Central body of a slim servo, 30,000 a year, for damp wings. X runs from mid-length toward the output, Z up from the base.
- Passes a 30.5 x 11.3 mm opening.
- Cover meets it at z 1.3, upper case at z 17.4. Four 1.4 mm screws run through at x ±13.3, y ±3.7.
- Motor at x -7.95: can 10 mm, 8 over flats, 11.8 long; face at z 14; boss 4 x 0.6; M1.4 hole 3.6 outboard.
- Sensor at x 7.9: 7.4 square, 3.5 high, face at z 10.8, bush 5 mm; its screw is at x 1.75, through an ear 0.6 thick with its upper face at z 9.
- Bearing 3 x 6 x 2.5 above it, top at z 15.2, 57 N.
- Gear pins: 1.38 mm at x 1.75 (42 N), 0.98 mm at x -3.35. Gears start at z 16.4 and 15.4; the lowest wheel at x 1.75 is 8.4 mm across.
- Output fin, 2.4 thick, 4.2 radius, from z 15.5, toward +X at neutral: stop it at ±90 degrees against 0.36 N m.
- Board top at z 2.2, 8.2 wide.
- Lead grommet: neck 4.4 x 2.1 at z 2.9, output end; flange 4.4 x 3.1, 0.8 thick, behind the wall.

Every gear centre depends on this piece, so it is moulded in PBT-GF30, which hardly swells in damp air. A 1.2 mm deck splits it into two rooms, each cored from its own end.

The outside is 30 x 10.8 mm at the upper seam and drafts in by 0.14 mm a side toward the cover. The motor boss centres in a 4.03 mm hole, and a hollowed partition cradles the can.

The 1.38 mm pin carries the most load. A pad from wall to wall and a boss raise its press hole to z 16.4, which gives 2.8 mm of depth, and a web stiffens the deck below. The bearing seat and sensor bush share one axis, formed together in the mould.

Two ribs stop the fin. Stall puts about 0.36 / 0.0035 = 103 N on one, so each is backed by deck and side wall. They are cut back round the 8.4 mm wheel. Small ribs end at z 2.2 over the board's edges.

The part in FreeCAD (millimetres):

```python
"""Middle case."""

import FreeCAD as App
import Part
from FreeCAD import Vector
from math import radians, sqrt, tan

LENGTH = 30
WIDTH = 10.8
CORNER = 1
WALL = 1
THIN_WALL = 0.8
DRAFT = 0.5
COVER_SEAM = 1.3
TOP_SEAM = 17.4
FOOT = (TOP_SEAM - COVER_SEAM) * tan(radians(DRAFT))  # the case narrows from the upper seam down to the cover
LIP_IN, LIP_HIGH = 0.5, 0.6  # lips of both seams, between the screw posts
CLOSE_PLAY, MOULDED_PLAY = 0.03, 0.1  # a side
LEAD_IN, LEAD_ANGLE = 0.3, 30
LEAD_WIDE = LEAD_IN * tan(radians(LEAD_ANGLE))
SCREW_X, SCREW_Y = 13.3, 3.7
SCREW_FREE = 1.6
SCREW_PILOT = 1.15
POST_R = 1.65
SCREW_WAIST = 11
SCREWS = [(x, y) for x in (-SCREW_X, SCREW_X) for y in (-SCREW_Y, SCREW_Y)]
DECK_UNDER, DECK = 14, 15.2
PIN_BOSS_D, PIN_BOSS_HIGH, PAD_LONG = 2.3, 0.2, 2.8
SIDE_WALL, PARTITION, PARTITION_HIGH, POT_POCKET = 1.25, 2.2, 8.6, 3.5
STOP_IN, STOP_LONG, STOP_WIDE, WHEEL_ROOM = 3.25, 2.6, 1.5, 4.35
STOP_TOP = TOP_SEAM + LIP_HIGH
STAGES = [  # module, pinion, wheel, z
    (0.2, 9, 37, 15.4),
    (0.2, 10, 41, 16.4),
    (0.2, 12, 39, 17.5),
    (0.3, 8, 26, 18.8),
    (0.3, 11, 30, 20.7),
]  # 486 : 1
CENTRES = [module * (pinion + wheel) / 2 for module, pinion, wheel, z in STAGES]
OUTPUT_X = 7.9
PIN_A_X = OUTPUT_X - CENTRES[4]
PIN_B_X = PIN_A_X - CENTRES[3]
MOTOR_X = PIN_B_X - CENTRES[0]
PIN_A_D = 1.4
PIN_B_D = 1
PIN_PLAY, PIN_PRESS = 0.02, 0.012  # e6 pins in the gears' H7 bores; the pins in the deck
END_PLAY = 0.05  # along the axis: the output shaft
PIN_A_BOSS, PIN_B_BOSS = STAGES[1][3], STAGES[0][3]
PINS = (  # x, d, z, boss
    (PIN_A_X, PIN_A_D - PIN_PLAY, 13.6, PIN_A_BOSS),
    (PIN_B_X, PIN_B_D - PIN_PLAY, DECK_UNDER, PIN_B_BOSS),
)
LOWER_BEARING = (3, 6, 2.5)  # MR63ZZ; 74 N, against 56 N
SEAT_PRESS = 0.02
FIN_THICK = 2.4
MOTOR_D = 10
MOTOR_FLATS = 8
MOTOR_LONG = 11.8
MOTOR_BOSS = 4
MOTOR_HOLES = 7.2
POT_FACE = 10.8
POT_SIZE = 7.4
POT_BUSH = 5
POT_CORNER, POT_EAR_Z, POT_EAR_THICK, POT_EAR_WIDE, POT_SCREW_L = 1.5, 9, 0.6, 3, 4
BOARD_TOP = DECK_UNDER - MOTOR_LONG
LEDGES_X = (-1.9, 9.6)
LEDGE_WIDE = 1
LEDGE_IN = POT_SIZE / 2 + 2 * MOULDED_PLAY  # the potentiometer passes between the ribs
LEAD_Z = 2.9
GROMMET_X = 14.9
NECK = (4.4, 2.1)
NECK_LONG = 1.1
FLANGE = 3.1
FLANGE_THICK = 0.8
UP = Vector(0, 0, 1)
DOWN = Vector(0, 0, -1)


def lean(height):
    """What a drafted wall moves in over that height."""
    return height * tan(radians(DRAFT))


def rectangle(x, y, z, long, wide, radius=0):
    """A level rectangle round (x, y, z), with rounded corners if it has a radius."""
    dx, dy = long / 2 - radius, wide / 2 - radius
    corners = [Vector(x + i * dx, y + j * dy, z) for i, j in ((1, 1), (-1, 1), (-1, -1), (1, -1))]
    if not radius:
        return Part.makePolygon(corners + corners[:1])
    arcs = [Part.makeCircle(radius, c, UP, 90 * i, 90 * (i + 1)) for i, c in enumerate(corners)]
    edges = []
    for i, arc in enumerate(arcs):
        edges += [Part.makeLine(arcs[i - 1].Vertexes[-1].Point, arc.Vertexes[0].Point), arc]
    return Part.Wire(edges)


def prism(wire, high):
    return Part.Face(wire).extrude(Vector(0, 0, high))


def loft(first, last):
    return Part.makeLoft([first, last], True, True)


def drafted(x, y, z, long, wide, high, radius=0):
    """A block that starts at z and widens by the draft; it hangs if high is negative."""
    grow = lean(abs(high))
    return loft(rectangle(x, y, z, long, wide, radius),
                rectangle(x, y, z + high, long + 2 * grow, wide + 2 * grow, radius + grow if radius else 0))


def outline(z, inset=0):
    """The case's plan, so far inside its widest line."""
    return rectangle(0, 0, z, LENGTH - 2 * inset, WIDTH - 2 * inset, max(CORNER - inset, 0.3))


def corner_posts(z, radius):
    """Plan of the four screw posts, each run into its corner."""
    reach = 1.5
    return [rectangle(i * (SCREW_X + reach), j * (SCREW_Y + reach), z, 2 * (radius + reach), 2 * (radius + reach), radius)
            for i in (-1, 1) for j in (-1, 1)]


def between_posts(z, inset, radius, high):
    """The case's plan without the screw posts, raised from z."""
    return prism(outline(z, inset), high).cut([prism(post, high) for post in corner_posts(z, radius)])


def lips(z, inset):
    """The four lips that stand on a seam at z, so far inside the widest line; each has a lead-in."""
    lead_z = z + LIP_HIGH - LEAD_IN
    lip = prism(outline(z, inset + LIP_IN), LIP_HIGH - LEAD_IN)
    lip = lip.fuse(loft(outline(lead_z, inset + LIP_IN), outline(z + LIP_HIGH, inset + LIP_IN + LEAD_WIDE)))
    lip = lip.cut(prism(outline(z, inset + WALL), LIP_HIGH))
    return lip.cut([prism(post, LIP_HIGH) for post in corner_posts(z, POST_R + MOULDED_PLAY)])


def seat(d, deep, mouth, way=UP):
    """A round hole from its mouth inward, with a lead-in at its mouth."""
    hole = Part.makeCylinder(d / 2, deep, mouth, way)
    return hole.fuse(Part.makeCone(d / 2 + LEAD_WIDE, d / 2, LEAD_IN, mouth, way))


def can_outline(x, z, play=0):
    r, y = MOTOR_D / 2 + play, MOTOR_FLATS / 2 + play
    dx = sqrt(r**2 - y**2)
    a, b, c, d = [Vector(x + i * dx, j * y, z) for i, j in ((1, -1), (1, 1), (-1, 1), (-1, -1))]
    return Part.Wire([
        Part.Arc(a, Vector(x + r, 0, z), b).toShape(),
        Part.makeLine(b, c),
        Part.Arc(c, Vector(x - r, 0, z), d).toShape(),
        Part.makeLine(d, a),
    ])


def middle_case_room():
    """The room under the deck for motor, potentiometer and board."""
    high = DECK_UNDER - COVER_SEAM
    long, wide = LENGTH - 2 * (FOOT + WALL), WIDTH - 2 * SIDE_WALL
    room = loft(rectangle(0, 0, COVER_SEAM, long, wide),
                rectangle(0, 0, DECK_UNDER, long - 2 * lean(high), wide - 2 * lean(high)))
    # Screw posts down to the cover; those at the motor's end are joined into its cradle
    room = room.cut([loft(low, top) for low, top in
                     zip(corner_posts(COVER_SEAM, POST_R), corner_posts(DECK_UNDER, POST_R + lean(high)))])
    room = room.cut(drafted(POST_R + 0.1 - SCREW_X - MOTOR_D / 2, 0, BOARD_TOP, MOTOR_D, WIDTH, MOTOR_LONG))
    # Partition between motor and potentiometer, hollowed for the can
    room = room.cut(drafted(MOTOR_X + MOTOR_D / 2, 0, DECK_UNDER - PARTITION_HIGH, PARTITION, WIDTH, PARTITION_HIGH))
    room = room.fuse(loft(can_outline(MOTOR_X, DECK_UNDER, MOULDED_PLAY),
                          can_outline(MOTOR_X, COVER_SEAM, MOULDED_PLAY + lean(high))))
    # Bearing block with the potentiometer's pocket, and the boss for its screw
    block_long = POT_SIZE + MOULDED_PLAY + THIN_WALL
    room = room.cut(drafted(OUTPUT_X - POT_SIZE / 2 + block_long / 2, 0, POT_FACE - POT_POCKET,
                            block_long, WIDTH, DECK_UNDER - POT_FACE + POT_POCKET))
    pocket_long = POT_SIZE + 2 * POT_CORNER
    room = room.fuse(drafted(OUTPUT_X + POT_SIZE / 2 + MOULDED_PLAY - pocket_long / 2, 0, POT_FACE,
                             pocket_long, POT_SIZE + 2 * MOULDED_PLAY, -POT_POCKET, POT_CORNER))
    room = room.cut(drafted((OUTPUT_X + PIN_A_X) / 2, 0, POT_FACE, OUTPUT_X - PIN_A_X, 2 * WALL, DECK_UNDER - POT_FACE))
    ear_high = DECK_UNDER - POT_EAR_Z
    room = room.cut(Part.makeCone(POT_EAR_WIDE / 2, POT_EAR_WIDE / 2 + 2 * lean(ear_high), ear_high, Vector(PIN_A_X, 0, POT_EAR_Z)))
    # Web across the deck under pin A, which carries the most load
    room = room.cut(drafted(PIN_A_X, 0, POT_FACE + 0.3, THIN_WALL, WIDTH, DECK_UNDER - POT_FACE))
    # Ribs that end over the board's edges
    room = room.cut([drafted(x, side * WIDTH / 2, BOARD_TOP, LEDGE_WIDE, WIDTH - 2 * LEDGE_IN, DECK_UNDER - BOARD_TOP)
                     for x in LEDGES_X for side in (-1, 1)])
    return room.removeSplitter()


room = middle_case_room()
case = loft(outline(COVER_SEAM, FOOT), outline(TOP_SEAM))
# Everything from here on lies inside
case = case.cut(between_posts(DECK, WALL, POST_R, TOP_SEAM - DECK))
case = case.fuse(lips(TOP_SEAM, 0)).removeSplitter()
case = case.cut(room)
case = case.cut(between_posts(COVER_SEAM, FOOT + LIP_IN - CLOSE_PLAY, POST_R, LIP_HIGH))
for x, y in SCREWS:
    waist = Vector(x, y, SCREW_WAIST)
    for high, way in ((TOP_SEAM - SCREW_WAIST, UP), (SCREW_WAIST - COVER_SEAM, DOWN)):
        case = case.cut(Part.makeCone(SCREW_FREE / 2, SCREW_FREE / 2 + lean(high), high, waist, way))
# Two stops for the output gear's fin, backed by deck and side wall, and clear of the second wheel
stop_high = STOP_TOP - DECK
for side in (-1, 1):
    y = side * (WIDTH - 2 * WALL - STOP_WIDE) / 2
    stop = Part.makeBox(STOP_LONG, STOP_WIDE, stop_high,
                        Vector(OUTPUT_X - FIN_THICK / 2 - STOP_LONG, y - STOP_WIDE / 2, DECK))
    stop = stop.cut(Part.makeCylinder(STOP_IN, stop_high, Vector(OUTPUT_X, 0, DECK)))
    stop = stop.cut(Part.makeCylinder(WHEEL_ROOM, stop_high, Vector(PIN_A_X, 0, DECK)))
    case = case.fuse(stop)
# A pad from wall to wall holds pin A right up to the second wheel; a boss and a press seat for each pin
case = case.fuse(Part.makeBox(PAD_LONG, WIDTH - WALL, PIN_A_BOSS - PIN_BOSS_HIGH - DECK,
                              Vector(PIN_A_X - PIN_BOSS_D / 2 - 0.05, -(WIDTH - WALL) / 2, DECK)))
for x, d, z, boss in PINS:
    case = case.fuse(Part.makeCylinder(PIN_BOSS_D / 2, PIN_BOSS_HIGH, Vector(x, 0, boss - PIN_BOSS_HIGH)))
    case = case.cut(seat(d - PIN_PRESS, boss - z, Vector(x, 0, boss), DOWN))
# Lower bearing and potentiometer, on one core pin
case = case.cut(seat(LOWER_BEARING[1] - SEAT_PRESS, LOWER_BEARING[2], Vector(OUTPUT_X, 0, DECK), DOWN))
case = case.cut(Part.makeCylinder((POT_BUSH + CLOSE_PLAY) / 2, DECK - POT_FACE, Vector(OUTPUT_X, 0, POT_FACE)))
case = case.cut(seat(SCREW_PILOT, POT_SCREW_L - POT_EAR_THICK + 0.5, Vector(PIN_A_X, 0, POT_EAR_Z)))
# Motor boss and screw
case = case.cut(seat(MOTOR_BOSS + CLOSE_PLAY, DECK - DECK_UNDER, Vector(MOTOR_X, 0, DECK_UNDER)))
case = case.cut(Part.makeCylinder(SCREW_FREE / 2, DECK - DECK_UNDER, Vector(MOTOR_X - MOTOR_HOLES / 2, 0, DECK_UNDER)))
# Notch for the grommet's neck, and room for its flange behind the wall
notch_x = GROMMET_X - NECK_LONG + END_PLAY
case = case.cut(Part.makeBox(2 * WALL, NECK[0], LEAD_Z + NECK[1] / 2 - COVER_SEAM,
                             Vector(notch_x, -NECK[0] / 2, COVER_SEAM)))
case = case.cut(Part.makeBox(2 * FLANGE_THICK, NECK[0], LEAD_Z + FLANGE / 2 + MOULDED_PLAY - COVER_SEAM,
                             Vector(notch_x - 2 * FLANGE_THICK, -NECK[0] / 2, COVER_SEAM)))

result = case.removeSplitter()
Part.show(result)
```
